The outer legs of a brick clamp's jaw lean sideways by 14°, so that they support the ends of a long grip bar. Each has a front and a rear flange, both 10 mm thick. Design the plate that joins the two.

Heights are from the top of the rail on which the leg stands; a top plate closes it 610 mm higher. The front flange is vertical when seen from the side. The clear depth between the flanges is 30 mm at the rail and 100 mm under the top plate. Both flanges are 60 mm wide and lean sideways with the leg.

At its foot the leg takes 10 kN from the pack, across its depth. It is needed 160 times a year.

This plate carries the leg's shear. The narrow foot decides its thickness: 10 kN on 30 × 8 mm is 42 MPa, so 8 mm is enough, and it gives the fillets to the 10 mm flanges a sound root.

One long edge is straight, for the front flange. The other slopes, so that the width grows from 30 to just under 100 mm. Because the leg leans by 14°, the plate is longer than the leg is high: about 627 mm.

Its ends are cut square to its faces. Once it leans, the corners of an 8 mm plate take up 1.9 mm of height, and I have taken that off its length so that it still fits between rail and top plate. It is laser cut from S355.

The model, in build123d:

```python
"""Splayed web, drawn flat: its foot is on y = 0, y runs up along the leaning plate, and the straight front edge is on x = 0."""

from collections import namedtuple
from math import atan, cos, radians, sin, tan
from build123d import *

Hollow = namedtuple("Hollow", "w h wall r")
CORE = Hollow(30, 60, 4, 6)
JAW_RAIL = Hollow(50, 50, 6, 9)
leg_t = 10
leg_web_t = 8
leg_top_depth = 120
leg_high = 720
leg_foot_depth, leg_low = JAW_RAIL.w, CORE.h + JAW_RAIL.h  # the flanges stand over the rail's walls
leg_splay = 14
leg_h = leg_high - leg_low
leg_taper = atan((leg_top_depth - leg_foot_depth) / leg_h)


def outline(*corners):
    with BuildSketch() as shape:
        Polygon(*corners, align=None)
    return shape.sketch


splay = leg_splay

rise = leg_h - leg_web_t * sin(radians(splay))
foot = leg_foot_depth - 2 * leg_t
length = rise / cos(radians(splay))
with BuildPart() as part:
    extrude(outline((0, 0), (foot, 0), (foot + rise * tan(leg_taper), length), (0, length)), leg_web_t / 2, both=True)

result = part.part
```
